This housing is the elbow of a 165 kg robot. It turns on axis J3 and carries the forearm. Datum: J3 lies along y; x points along the forearm, z up.

- J3 reducer: face y = 60, bore 254, 24 M12 on 274, screws reaching 30 deep.
- J3 motor: face y = −100, pilot 114.3, four M12 on 200. Its shaft carries the reducer's input gear.
- Forearm tube: axis z = 260, face x = 335, pilot 120, sixteen M10 on 158 from inside; a 68 × 15 bearing behind.
- Wrist gears: greased, within 152 of the forearm axis; their motor plate closes the room at x = 215.
- Cables: junction box on the side y = −168, four M5 on 56 × 164 (x × z) about x = 268, z = 272; harness clip on the case's upper shoulder, one M6.
- Two stop pads, 40 × 80, at radius 196 and y = 118: one faces down, 3 above the radius at 6° over x, one faces up, 23 below the 35° radius. Each hits with about 140 kN.
- 3.8 kNm about J3 held, 10 kNm peak.
- Lightness counts: J3 has 0.4 kNm left.
- 120 yearly.

One piece must join a bearing barrel, a gear room and two stops, and be light. At 120 a year that is a sand casting in A356, heat-treated to T6 before machining. Three cores form the joint's chamber, the gear room and a hollow in the link between them.

That link is a saddle as wide as the gear room, plus a neck with side walls 22 mm thick. The forearm's weight and the blows on the pads thus enter the barrel over a broad section. The saddle's two end faces seat the pads, so the stops need no brackets.

The motor's pilot is bored through a 32 mm wall from the reducer's side, in the set-up that bores the reducer's seat. The input gear then runs true to the reducer.

Aluminium threads want length, so the reducer's M12 screws go in 30 mm, two and a half diameters. The wall behind the forearm's flange is 23 mm thick, and its sixteen screws go in from the gear room.

CAD program (CadQuery, mm):

```python
"""Elbow housing."""

from math import acos, copysign, cos, hypot, radians, sin, tan
import cadquery as cq

LEAD_IN = 0.8  # chamfer on bores, spigots and shaft ends
STOCK = 3  # on the machined faces of castings
DRAFT = 1.5
POINT = 118  # of a drill
PITCH = {3: 0.5, 4: 0.7, 5: 0.8, 6: 1, 8: 1.25, 10: 1.5, 12: 1.75, 16: 2, 20: 2.5}
CLEARANCE = {3: 3.4, 4: 4.5, 5: 5.5, 6: 6.6, 8: 9, 10: 11, 12: 13.5, 16: 17.5, 20: 22}
TAP_DRILL = {3: 2.5, 4: 3.3, 5: 4.2, 6: 5, 8: 6.8, 10: 8.5, 12: 10.2, 16: 14, 20: 17.5, 30: 28}
PORT_D = 10
PORT_PITCH = 1
ZERO_HOLE = (6, 8)  # one each side of a joint: a two-pin gauge enters both only at the axis's zero
FOREARM_RISE = 260
PAD_SCREWS = 40
LARGE = {"pilot": 114.3, "bolts": 200, "bolt": 12}
RV3 = {"spigot": 127, "rear": 26, "flange_t": 40, "case_bolts": (137, 24, 12, 70)}
REGISTER = 5  # depth of the recess that centres the forearm tube
P_CLIP_EYE = (27, 0, 20.5)
BARREL_R, BARREL_NEAR, J3_SEAT = 152, -100, 60
SADDLE_R, SADDLE_ANGLES, J3_PAD_AT = (172, 220, 243), (6, 35), (196, 118)  # the pads: radius, y
SADDLE_STEP, SADDLE_ROOT_R = 20, 10  # behind the neck the saddle's upper face steps down, on a fillet, to its pad
NECK_FLANK, NECK_Y, THROAT_R = [(324, 146, 14), (282, 104, 50), (262, 45, 40)], (-92, 54), 15
SADDLE_POCKET = [(190, 46), (238, 50), (262, 114), (246, 114), (222, 86), (190, 76)]
NECK_POCKET, NECK_WALL = [(148, -40), (216, 28), (216, 84), (172, 92), (148, 112), (98, 116), (152, 50)], 22
CASE = [(0, 163, 0), (-122, 160, 24), (-168, 112, 24), (-168, -112, 24), (0, -116, 0), (100, -82, 40), (158, -10, 24), (158, 134, 20), (90, 161, 40)]  # y, z from J4's axis
CASE_REAR = 215
CASE_SLOPE = 304
CASE_INSIDE = 312
CASE_FRONT = 335
CASE_WALL = 19
PLATE_SCREWS = [(12, 152), (-150, 116), (-158, 30), (-158, -78), (-28, -105), (60, -85), (124, -36), (148, 30), (60, 151)]
PLATE_DOWELS, DOWEL = [(-159, -12), (149, 90)], (8, 20)  # they set the centre distances of the J4 and J5 pairs, and stand clear of the motors' O-rings
TUBE_ROOT = 108
ROOT_BOLTS = 79
ROOT_SCREWS = 16
ROOT_PILOT = 60
JUNCTION, JUNCTION_AT = (100, 150, 42), (268, 12)
BEARINGS = {6008: (40, 68, 15)}
X = cq.Vector(1, 0, 0)
Y = cq.Vector(0, 1, 0)
Z = cq.Vector(0, 0, 1)


def facing(origin, normal, x_dir=None):
    """The plane through origin that looks along normal."""
    if x_dir is None:
        x_dir = Y if abs(normal.x) > 0.99 else X
    return cq.Plane(origin, x_dir, normal)


def flipped(plane):
    return cq.Plane(plane.origin, plane.xDir, plane.zDir * -1)


def raised(plane, height):
    return cq.Plane(plane.origin + plane.zDir * height, plane.xDir, plane.zDir)


def polar(r, angle):
    return r * cos(radians(angle)), r * sin(radians(angle))


def ring(r, count):
    """Points on a bolt circle, half a step off the x axis."""
    return [polar(r, 180 / count + 360 * k / count) for k in range(count)]


def corners(w, h):
    return [(i * w / 2, j * h / 2) for i, j in ((1, 1), (-1, 1), (-1, -1), (1, -1))]


def on(plane, points, height=0):
    return [cq.Location(plane) * cq.Location((x, y, height)) for x, y in points]


def outline(plane, points, radius=0):
    """A closed wire from corners (x, y) or (x, y, corner radius)."""
    spots, stops = [cq.Vector(p[0], p[1], 0) for p in points], []
    for k, p in enumerate(spots):
        r = points[k][2] if len(points[k]) > 2 else radius
        if not r:
            stops.append([p])
            continue
        u, v = (spots[k - 1] - p).normalized(), (spots[(k + 1) % len(spots)] - p).normalized()
        half = acos(max(-1, u.dot(v))) / 2
        stops.append([p + u * (r / tan(half)), p + (u + v).normalized() * (r / sin(half) - r), p + v * (r / tan(half))])
    sketch = cq.Workplane(plane).moveTo(stops[0][0].x, stops[0][0].y)
    for k, stop in enumerate(stops):
        if k:
            sketch = sketch.lineTo(stop[0].x, stop[0].y)
        if len(stop) > 1:
            sketch = sketch.threePointArc((stop[1].x, stop[1].y), (stop[2].x, stop[2].y))
    return sketch.close()


def inset(points, d):
    """Clockwise corners (x, y, corner radius) of the outline that lies d inside."""
    spots, moved = [cq.Vector(x, y, 0) for x, y, _ in points], []
    for k, p in enumerate(spots):
        u, v = (p - spots[k - 1]).normalized(), (spots[(k + 1) % len(spots)] - p).normalized()
        q = p + (u + v).cross(Z) * (d / (1 + u.dot(v)))
        r = points[k][2]
        moved.append((q.x, q.y, r + copysign(d, u.cross(v).z) if r else 0))
    return moved


def slab(points, low, high, at, radius=0, offset=0):
    """Extrudes an outline from one height over the plane to another."""
    sketch = outline(raised(at, low), points, radius)
    if offset:
        sketch = sketch.offset2D(offset, "arc")
    return sketch.extrude(high - low)


def turned(profile, at):
    """Revolves corners (r, z) or (r, z, radius) about the plane's normal."""
    return outline(cq.Plane(at.origin, at.xDir, at.yDir * -1), profile).revolve(360, (0, 0), (0, 1))


# Hole patterns: places, diameter, depth, thread, thread depth


def clear(places, size, depth):
    return places, CLEARANCE[size], depth + 1, 0, 0


def tapped(places, size, depth):
    return places, TAP_DRILL[size], depth + 2 * PITCH[size], size, depth


def ports(places, wall):
    """Tapped through a wall for taper plugs."""
    thread_depth = wall + 2.5 * PITCH[PORT_D]
    return places, PORT_D - PORT_PITCH, thread_depth + 2 * PITCH[PORT_D], PORT_D, thread_depth


def reamed(places, d, depth):
    return places, d, depth, 0, 0


def radial(frame, r, angle, z):
    """A place on a round face about the plane's normal, looking outward."""
    turn = cq.Location((0, 0, 0), (0, 0, 1), angle)
    outward = cq.Location((0, 0, 0), (0, 1, 0), 90)
    return cq.Location(frame) * turn * cq.Location((r, 0, z)) * outward


def zero_hole(frame, r, angle, z):
    """A mastering hole in a round face about the plane's normal."""
    return reamed([radial(frame, r, angle, z)], *ZERO_HOLE)


def grease_port(frame, r, angle, z, wall):
    return ports([radial(frame, r, angle, z)], wall)


def drill(body, *patterns):
    for places, d, depth, thread, thread_depth in patterns:
        r = d / 2
        side = [(thread / 2, 0), (thread / 2, -thread_depth), (r, -thread_depth)] if thread else [(r, 0)]
        section = [(0, 0), *side, (r, -depth), (0, -depth - r / tan(radians(POINT / 2)))]
        tool = turned(section, cq.Plane.XY()).solids().val()
        body = body.cut(cq.Compound.makeCompound([tool.moved(p) for p in places]))
    return body


def machine(body, *cuts):
    """Round cuts: plane, radius, top, floor, and whether the mouth has a lead-in."""
    for plane, r, top, floor, fit in cuts:
        mouth = [(r, top - LEAD_IN), (r + LEAD_IN, top)] if fit else [(r, top)]
        body = body.cut(turned([(0, floor), (r, floor), *mouth, (0, top)], plane))
    return body


MOTOR_WALL = 32  # behind the J3 reducer


def case_holes(rv, plane):
    r, count, size, length = rv["case_bolts"]
    return tapped(on(plane, ring(r, count)), size, length - rv["flange_t"] + 2 * PITCH[size])


def motor_holes(motor, plane):
    return tapped(on(plane, ring(motor["bolts"] / 2, 4)), motor["bolt"], 21)


FAR = facing((0, 0, 0), Y)  # sketches on it read x and -z
NEAR = cq.Plane.XZ()  # sketches on it read x and z; heights run toward -y


def from_parting(points, end):
    """A shape in x and z that narrows from the parting at y = 0 to its end."""
    parting = outline(NEAR, points).val()
    tip = outline(raised(NEAR, -end), inset(points, abs(end) * tan(radians(DRAFT)))).val()
    return cq.Workplane(obj=cq.Solid.makeLoft([parting, tip], True))


def beside(r, angle, across):
    """The point at r along a radius, moved across it toward greater angles."""
    return tuple(a + b for a, b in zip(polar(r, angle), polar(across, angle + 90)))


def stop_seat(angle, across, way, at):
    """Where a stop pad stands on a drafted face that lies beside a radius in x and z; way is +1 if it looks toward greater angles."""
    (r, y), slope = at, tan(radians(DRAFT))
    (x, z), (u, w), (a, b) = beside(r, angle, across - way * y * slope), polar(way, angle + 90), polar(1, angle)
    return cq.Plane((x, y, z), (a, 0, b), (u, slope, w))


PAD_HOLES_Y = [(0, -PAD_SCREWS / 2), (0, PAD_SCREWS / 2)]


def pad_threads(seats):
    return tapped([place for seat in seats for place in on(seat, PAD_HOLES_Y)], 8, 16)


J3_ZERO = 135  # on the barrel, from the forearm
J4_AXIS = facing((0, 0, FOREARM_RISE), X)  # sketches on it read y and z
J3_CASE_SEAT, J3_MOTOR_SEAT = facing((0, J3_SEAT, 0), Y), facing((0, BARREL_NEAR, 0), Y * -1)
CASE_FACE, CASE_FLOOR = raised(J4_AXIS, CASE_FRONT), flipped(raised(J4_AXIS, CASE_INSIDE))
JUNCTION_SEAT = facing((JUNCTION_AT[0], CASE[2][0], FOREARM_RISE + JUNCTION_AT[1]), Y * -1)
JUNCTION_HOLES = corners(56, JUNCTION[1] + 14)
CLIP_FLANK = [cq.Vector(JUNCTION_AT[0] + P_CLIP_EYE[0], y, FOREARM_RISE + z) for y, z, _ in CASE[-2:]]
ELBOW_CLIP = cq.Location(facing((CLIP_FLANK[0] + CLIP_FLANK[1]) * 0.5, (CLIP_FLANK[1] - CLIP_FLANK[0]).cross(X), X * -1))  # on the case's sloping shoulder
ELBOW_CUTS = [
    (J3_CASE_SEAT, BARREL_R + 2, STOCK, 0, False),  # reducer face
    (J3_CASE_SEAT, RV3["spigot"], 0, -RV3["rear"] - 1, True),  # reducer bore
    (J3_MOTOR_SEAT, 124, STOCK, 0, False),  # motor face
    # Bored from the reducer's side, in the set-up that bores the reducer's seat, so that the two run true.
    (flipped(J3_MOTOR_SEAT), LARGE["pilot"] / 2, MOTOR_WALL, -1, True),
    (J3_MOTOR_SEAT, LARGE["pilot"] / 2, 0, -2 * LEAD_IN, True),
    (CASE_FACE, TUBE_ROOT + 2, 6, 0, False),  # front face
    (CASE_FACE, ROOT_PILOT, 0, -REGISTER, True),  # forearm register
    (CASE_FACE, BEARINGS[6008][1] / 2, -REGISTER, -REGISTER - BEARINGS[6008][2], True),  # bearing seat
    (CASE_FLOOR, ROOT_BOLTS + 10, STOCK + 5, 0, False),  # bolt face
]
J3_PADS = [stop_seat(*face, J3_PAD_AT) for face in zip(SADDLE_ANGLES, (0, -SADDLE_STEP), (-1, 1))]
J3_PORT = grease_port(FAR, BARREL_R - 1, 110, -35, 20)  # grease goes in behind the reducer
FOREARM_FIXING = clear(on(CASE_FLOOR, ring(ROOT_BOLTS, ROOT_SCREWS)), 10, CASE_FRONT - CASE_INSIDE)
ELBOW_PORTS = ports(on(CASE_FACE, [(-125, -60), (112, 85), (-118, 95)], -6), CASE_FRONT - CASE_SLOPE - 6)  # to fill and drain the gear case
ELBOW_DOWELS = reamed([cq.Location(facing((CASE_REAR, y, FOREARM_RISE + z), X * -1)) for y, z in PLATE_DOWELS], DOWEL[0], DOWEL[1] / 2 + 2)
ELBOW_HOLES = [
    case_holes(RV3, J3_CASE_SEAT), motor_holes(LARGE, J3_MOTOR_SEAT),
    FOREARM_FIXING,
    tapped([cq.Location(facing((CASE_REAR, y, FOREARM_RISE + z), X * -1)) for y, z in PLATE_SCREWS], 8, 20),
    tapped(on(JUNCTION_SEAT, JUNCTION_HOLES), 5, 10), tapped([ELBOW_CLIP], 6, 10),
    J3_PORT, pad_threads(J3_PADS), zero_hole(FAR, BARREL_R - 1, -J3_ZERO, 45),
]


def elbow_barrel():
    return turned([(0, BARREL_NEAR - STOCK), (119, BARREL_NEAR - STOCK), (123, BARREL_NEAR + 3), (BARREL_R - 3, BARREL_NEAR + 3, 14), (BARREL_R, 0),
                   (BARREL_R - 2, J3_SEAT + STOCK), (0, J3_SEAT + STOCK)], FAR)


def elbow_case():
    """The wrist motors' gear case."""
    wide = 175
    plan = [(CASE_REAR - 6, 0), (CASE_REAR - 2, -wide), (CASE_FRONT - 14, -wide), (CASE_FRONT - 4, 0), (CASE_FRONT - 14, wide),
            (CASE_REAR - 2, wide)]
    return (
        slab(CASE, CASE_REAR - 6, CASE_FRONT, J4_AXIS)
        .intersect(slab(plan, 0, 500, cq.Plane.XY()))
        .union(turned([(0, -20), (TUBE_ROOT, -20), (TUBE_ROOT, 2), (28, 6), (0, 6)], CASE_FACE))
    )


def elbow_casting():
    (inner, upper, lower), (below, above) = SADDLE_R, SADDLE_ANGLES
    crest, nose, keel, front = polar(upper, above), (*polar(lower, below), 0), (104, -110, 0), NECK_FLANK[0][0]

    def throat(top):
        return [(CASE_REAR, crest[1], THROAT_R), (CASE_REAR, top, 0), (front, top, 0), *NECK_FLANK, nose]

    heel, step = polar(inner, below), beside(inner - SADDLE_STEP * tan(radians(above - below) / 2), above, -SADDLE_STEP)
    step_end = (CASE_REAR, step[1] + (CASE_REAR - step[0]) * tan(radians(above)), THROAT_R)
    neck = [(20, 140, 0), (150, 138, 20), (*crest, 12), *throat(190), keel]
    root = cq.selectors.BoxSelector((1, NECK_Y[1] - 1, 1), (upper, NECK_Y[1] + 1, FOREARM_RISE + 19))
    return (
        from_parting([(*step, SADDLE_ROOT_R), step_end, *throat(FOREARM_RISE)[1:], (*heel, 0)], CASE[6][0])
        .union(cq.Workplane("XY").box(front + 20, NECK_Y[1], FOREARM_RISE + 20, centered=False))
        .edges(root).fillet(SADDLE_ROOT_R)
        .intersect(from_parting([(keel[0], crest[1], 0), *throat(FOREARM_RISE), keel], CASE[6][0]))
        .union(from_parting(neck, NECK_Y[0]))
        .union(from_parting(neck, NECK_Y[1]))
        .union(from_parting([(*polar(inner, above), 0), (*crest, 0), *throat(FOREARM_RISE), (*heel, 0)], CASE[2][0]))
        .union(elbow_barrel())
        .union(elbow_case())
    )


def elbow_rooms():
    """The gear case's chamber; the J3 chamber; the pocket in saddle and neck."""
    squared = [*CASE[:5], (CASE[6][0], CASE[3][1], 40), *CASE[7:]]
    shrunk = [(y * (1 - CASE_WALL / hypot(y, z) * 1.15), z * (1 - CASE_WALL / hypot(y, z) * 1.15), 12) for y, z, _ in CASE]
    gears = (
        slab(squared, CASE_REAR + 26, CASE_SLOPE, J4_AXIS, offset=-CASE_WALL + 4)
        .union(slab(shrunk, CASE_REAR - 6, CASE_REAR + 27, J4_AXIS))
        .union(turned([(0, CASE_SLOPE - 2), (ROOT_BOLTS + 13, CASE_SLOPE - 2), (ROOT_BOLTS + 11, CASE_INSIDE - STOCK), (29, CASE_INSIDE - STOCK),
                       (29, CASE_FRONT + 6), (0, CASE_FRONT + 6)], J4_AXIS))
    )
    spigot = RV3["spigot"]
    joint = turned([(0, BARREL_NEAR - STOCK), (52, BARREL_NEAR - STOCK), (52, BARREL_NEAR + MOTOR_WALL), (spigot + 6, BARREL_NEAR + MOTOR_WALL, 12),
                    (spigot + 6, 8, 10), (spigot - STOCK, 20), (spigot - STOCK, J3_SEAT + STOCK), (0, J3_SEAT + STOCK)], FAR)
    pocket = (
        slab(SADDLE_POCKET, -CASE[6][0], -CASE[2][0] - NECK_WALL, NEAR, radius=8)
        .union(slab(NECK_POCKET, NECK_WALL - NECK_Y[1], -NECK_Y[0] - NECK_WALL, NEAR, radius=8))
    )
    return gears, joint, pocket


elbow = elbow_casting()
for room in elbow_rooms():
    elbow = elbow.cut(room)
elbow = elbow.cut(slab(CASE, CASE_REAR - 7, CASE_REAR, J4_AXIS, offset=8))
elbow = machine(elbow, *ELBOW_CUTS)
elbow = drill(elbow, ELBOW_PORTS, ELBOW_DOWELS, *ELBOW_HOLES)

result = elbow
```
